Rear body of a hot air blower on a welding tool. It encloses motor and controls, lets the air in, and a hand may grip it. 2,000 a year.

Origin: blower axis at the face of the plate it is screwed to; x backward, mm.
- Two 2.9 mm screws come through the plate at y ±34.5 and reach 7.5 in. The plate's opening is 56.5.
- Motor: 46 across, to x 79.
- Circuit board 39 x 42, across the axis, on two 2.9 mm screws at y, z (15, 16.5) and (-15, -16.5).
- On the rear: a potentiometer with M10 bush, 15 deep; a rocker switch, cut-out 19.2 x 13, 17 deep; an 8 mm flex with a guard for an 11 mm hole.
- A pull on the flex must not reach its wires.
- 250 l/min of air.
- A push of 100 N at the rear end.
- Mains voltage inside.

Grip, insulation and mountings in one piece mean a moulding, in flame-retardant PC-ABS. It is a tube 59 to 61.5 mm across and 131 mm long, drawn off one long core. The bore widens from 52.9 to 57.3 mm, about 1° a side, so the wall runs from 3.1 mm at the rear to 2.1 at the mouth.

A 2 mm panel near the rear takes the controls. Hollow towers hold the board 27 mm ahead of it, clear of the 17 mm deep switch and its wires. Eleven slots, 2.4 mm wide, open about 290 mm², so air enters at 14 m/s.

A rib in a bed at the bottom, with two screw holes from underneath, lets a clamp grip the flex. Two ears on the rim shield its guard.

A push of 100 N at 131 mm tips the tube about its front edge. Each screw then holds about 210 N, some 4.4 MPa in the plastic's thread over the 5.2 mm behind the screw's point.

The part in build123d (millimetres):

```python
"""Blower handle. Here x runs forward, and the face of the plate lies at x = -3; y and z are the brief's."""

import math
from build123d import *

DRAFT = 1
RIB_DRAFT = 0.6
ROOT_R = 0.6
SHUT_OFF = 4  # the lean of faces on which a mould's halves shut
KNOB_SWING = 150
FLEX_D = 8
CORD_BITE = 0.6
HANDLE_X, HANDLE_REAR_D, HANDLE_FRONT_D, HANDLE_WALL, PANEL_X = -134, 59, 61.5, 2.5, (-130, -128)
HANDLE_BORE, TOWER_X = (52.9, 57.3), -109  # at the panel and at the mouth; top of the board's hollow towers
EAR_X, EAR_ANGLES, EAR_W = (-136.5, -129.5), (38, 47), 4.2
HOLDER_T = 3
LUG_Y = 34.5
LUG_W = 11
AIR_KNOB, BLOWER_SWITCH, CORD_GUARD_Z = (-2, 11), (16, 0), -19.3  # y, z on the rear panel
AIR_POT_BUSH = (10, 5)
AIR_SLOTS = ((-17.5, 2, 10.5, 6), (-14.5, 16, 8, 1), (-1.5, 22.5, 18, 1), (-1.5, -10.8, 16, 1), (14, -13.5, 12, 1), (12, -17.5, 9, 1))  # y, z, length, rows; clear of live tags
AIR_SLOT_W, AIR_SLOT_PITCH = 2.4, 4
CORD_GUARD_D = 11
FLEX_CLAMP_X, FLEX_CLAMP_SPAN, FLEX_CLAMP_W, FLEX_RIB_W = -121, 16, 6, 2  # a bridge, drawn down from underneath, grips the flex on a rib of the handle
FLEX_BED_X, FLEX_BED_Z, GUARD_ROOM_D = FLEX_CLAMP_X + 4.8, CORD_GUARD_Z - FLEX_D / 2 + CORD_BITE, 12.8  # the bed is hollowed for the guard's lip
FLEX_SCREW_Z = FLEX_BED_Z - HANDLE_WALL
BLOWER_BOARD_X, BLOWER_BOARD_SCREWS = -101, ((15, 16.5), (-15, -16.5))
ROCKER_HOLE = (19.2, 13)
X, Y, Z = Vector(1, 0, 0), Vector(0, 1, 0), Vector(0, 0, 1)
CUT = Mode.SUBTRACT
FROM_FACE = (Align.CENTER, Align.CENTER, Align.MIN)


def sin(angle):
    return math.sin(math.radians(angle))


def cos(angle):
    return math.cos(math.radians(angle))


def tan(angle):
    return math.tan(math.radians(angle))


def around(radius, angles):
    """y, z of places on a circle about the x axis."""
    return [(radius * cos(a), radius * sin(a)) for a in angles]


def across(x):
    """Sketch plane at x, with y and z as its axes."""
    return Plane.YZ.offset(x)


def beside(y):
    """Sketch plane at y, with x and z as its axes."""
    return Plane.XZ.offset(-y)


def facing(at, way):
    """A place whose z points along way."""
    way = Vector(way)
    return Plane(at, x_dir=Y if abs(way.X) > 0.999 else X - way * way.X, z_dir=way).location


def outline(plane, corners):
    """A face from corners (u, v) or (u, v, radius)."""
    spots = [plane.from_local_coords((c[0], c[1], 0)) for c in corners]
    ends = []
    for k, (corner, spot) in enumerate(zip(corners, spots)):
        if len(corner) < 3:
            ends.append((spot, None, spot))
            continue
        back, ahead = (spots[k - 1] - spot).normalized(), (spots[(k + 1) % len(spots)] - spot).normalized()
        half = back.get_angle(ahead) / 2
        leg, rise = corner[2] / tan(half), corner[2] / sin(half) - corner[2]
        ends.append((spot + back * leg, spot + (back + ahead).normalized() * rise, spot + ahead * leg))
    edges = []
    for k, (start, middle, end) in enumerate(ends):
        if (start - ends[k - 1][2]).length > 1e-6:
            edges.append(Edge.make_line(ends[k - 1][2], start))
        if middle is not None:
            edges.append(Edge.make_three_point_arc(start, middle, end))
    return Face(Wire(edges))


def slot(plane, a, b, width):
    """A slot whose round ends are centred on a and b."""
    a, b = Vector(*a), Vector(*b)
    along = (b - a).normalized() * (width / 2)
    side = Z.cross(along)
    return outline(plane, [(p.X, p.Y, width / 2) for p in (a - along - side, b + along - side, b + along + side, a - along + side)])


def drafted(face, run, draft=DRAFT):
    """A prism along run that widens by draft degrees a side."""
    return Solid.extrude_taper(face, run, -draft)


def turn(profile, y=0, z=0, mode=Mode.ADD):
    """Revolves corners (x, diameter) or (x, diameter, radius) about a line along x."""
    plane = Plane((0, y, z), x_dir=X, z_dir=-Y)
    revolve(outline(plane, [(c[0], c[1] / 2, *c[2:]) for c in profile]), Axis((0, y, z), X), mode=mode)


def bosses(places, way, d, length, draft=0, mode=Mode.ADD):
    """Round bosses from each place along way; they widen by draft degrees a side."""
    with Locations(*[facing(at, way) for at in places]):
        if draft:
            Cone(d / 2, d / 2 + length * tan(draft), length, align=FROM_FACE, mode=mode)
        else:
            Cylinder(d / 2, length, align=FROM_FACE, mode=mode)


def holes(places, way, d, depth, draft=0):
    bosses(places, way, d, depth, draft, CUT)


def inside_corners(part, sharper=40):
    """The edges at which the faces of a part meet in a hollow corner."""
    seen, corners = {}, ShapeList()
    for face in part.faces():
        for edge in face.edges():
            normal = face.normal_at(edge @ 0.5)
            if edge in seen and seen[edge].cross(normal).dot(edge % 0.5) > 0 and seen[edge].get_angle(normal) > sharper:
                corners.append(edge)
            seen[edge] = normal
    return corners


def ticks(swing, count, middle=90):
    """Angles of a scale's ticks."""
    return [middle - swing + 2 * swing * k / (count - 1) for k in range(count)]


def moulded_ticks(place, radii, angles, width=0.8):
    """Round-bottomed radial ticks about a place on a face."""
    with BuildPart(mode=Mode.PRIVATE) as tick:
        turn([(radii[0], 0), *[(r, width, 0.4 * width) for r in radii], (radii[1], 0)], z=0.05)
    add([place * Rot(0, 0, angle) * tick.part for angle in angles], mode=CUT)


def handle_skin():
    return [(HANDLE_X, 0), (HANDLE_X, HANDLE_REAR_D, 1.2), (-HOLDER_T, HANDLE_FRONT_D), (-HOLDER_T, 0)]


def board_towers(top, width, reach, depth):
    """From the board's two screws out to the radius reach, and from top back toward the panel."""
    return [drafted(slot(across(top), spot, Vector(spot).normalized() * (reach - width / 2), width), -X * depth) for spot in BLOWER_BOARD_SCREWS]


def tower_pockets():
    return board_towers(TOWER_X - 1.8, 3.4, HANDLE_BORE[0] / 2 - 0.8, TOWER_X - PANEL_X[0])


FLEX_SCREWS = [(FLEX_CLAMP_X, side * FLEX_CLAMP_SPAN / 2, FLEX_SCREW_Z) for side in (-1, 1)]


def flex_screw_holes():
    with BuildPart() as pins:
        add([drafted(slot(Plane.XY.offset(z), (PANEL_X[1] + 3, y), (x, y), 5.9), -Z * 30) for x, y, z in FLEX_SCREWS])  # they sink the heads and core out the bed
        bosses(FLEX_SCREWS, Z, 3.2, HANDLE_WALL, -DRAFT)
    return pins.solids()


def guard_room():
    """The hollow in the flex's bed behind its rib; it is cored through the panel, under the guard's flange."""
    start, end = PANEL_X[0] - 1, FLEX_CLAMP_X - FLEX_RIB_W / 2
    with BuildPart() as room:
        bosses([(start, 0, CORD_GUARD_Z)], X, GUARD_ROOM_D + 2 * (PANEL_X[1] - start) * tan(SHUT_OFF), end - start, -SHUT_OFF)
        split(bisect_by=Plane((start, 0, FLEX_BED_Z + 1), z_dir=(sin(SHUT_OFF), 0, cos(SHUT_OFF))), keep=Keep.BOTTOM)
    return room.part


front, (outside, inside), recess = -HOLDER_T, PANEL_X, HANDLE_REAR_D - 2 * HANDLE_WALL
lugs = [(front, y, 0) for y in (-LUG_Y, LUG_Y)]
posts = [(BLOWER_BOARD_X, y, z) for y, z in BLOWER_BOARD_SCREWS]
with BuildPart() as bed:
    slope = [(x, FLEX_BED_Z + (FLEX_CLAMP_X - FLEX_CLAMP_W / 2 - x) * tan(RIB_DRAFT)) for x in (inside - 1, FLEX_BED_X)]
    extrude(outline(beside(0), [*slope, (FLEX_BED_X, -HANDLE_REAR_D), (inside - 1, -HANDLE_REAR_D)]), HANDLE_REAR_D, dir=Y, both=True)
    bosses([(outside, 0, 0)], X, HANDLE_REAR_D - HANDLE_WALL, -outside, mode=Mode.INTERSECT)
    turn([(FLEX_CLAMP_X + FLEX_RIB_W / 2, 0), (FLEX_CLAMP_X + FLEX_RIB_W / 2, GUARD_ROOM_D - 0.2, ROOT_R), (FLEX_BED_X, GUARD_ROOM_D), (FLEX_BED_X, 0)], z=CORD_GUARD_Z, mode=CUT)
with BuildPart() as room:
    turn([(inside, 0), (inside, HANDLE_BORE[0], 0.8), (front, HANDLE_BORE[1]), (front, 0)])
    add(board_towers(TOWER_X, 6.8, HANDLE_FRONT_D / 2, TOWER_X - HANDLE_X), mode=CUT)
    for _, y, z in posts:
        turn([(BLOWER_BOARD_X, 0), (BLOWER_BOARD_X, 5.2), (TOWER_X, 5.4, ROOT_R), (TOWER_X, 6.7), (TOWER_X - 1, 0)], y, z, CUT)
with BuildPart() as handle:
    turn(handle_skin())
    extrude(slot(across(front), (-LUG_Y, 0), (LUG_Y, 0), LUG_W), -10, taper=2)
    fillet(inside_corners(handle.part), ROOT_R)
    for side in (-1, 1):  # two ears on the rim shield the cord guard
        extrude(slot(across(EAR_X[1]), *around(HANDLE_REAR_D / 2, [side * angle - 90 for angle in EAR_ANGLES]), EAR_W), EAR_X[0] - EAR_X[1], taper=2)
    add(room.part, mode=CUT)
    fillet([edge for edge in inside_corners(handle.part) if math.hypot(edge.center().Y, edge.center().Z) < HANDLE_BORE[1] / 2], ROOT_R)
    turn([(HANDLE_X, 0), (HANDLE_X, recess), (outside, recess - 0.3, ROOT_R), (outside, 0)], mode=CUT)
    add(bed.part)
    add([*tower_pockets(), guard_room(), *flex_screw_holes()], mode=CUT)
    holes(posts, -X, 2.45, 8.6, -RIB_DRAFT)
    holes(lugs, -X, 2.45, 8.5, -RIB_DRAFT)
    for _, y, _ in lugs:  # cored round the screw
        turn([(front, 5.4), (front - 7, 5.6, 0.5), (front - 7, 7.8, 0.5), (front, 8)], y, mode=CUT)
    moulded_ticks(facing((outside, *AIR_KNOB), -X), (7.2, 9.2), ticks(KNOB_SWING, 11, -90))
    with BuildSketch(across(outside)):
        with Locations(AIR_KNOB):
            Circle(AIR_POT_BUSH[0] / 2 + 0.15)
        with Locations(BLOWER_SWITCH):
            RectangleRounded(*ROCKER_HOLE[::-1], 0.3)
        with Locations((0, CORD_GUARD_Z)):
            Circle(CORD_GUARD_D / 2)
        for y, z, length, rows in AIR_SLOTS:
            with Locations((y, z)), GridLocations(0, AIR_SLOT_PITCH, 1, rows):
                SlotOverall(length, AIR_SLOT_W)
    extrude(amount=inside - outside, mode=CUT)

result = handle.part
```
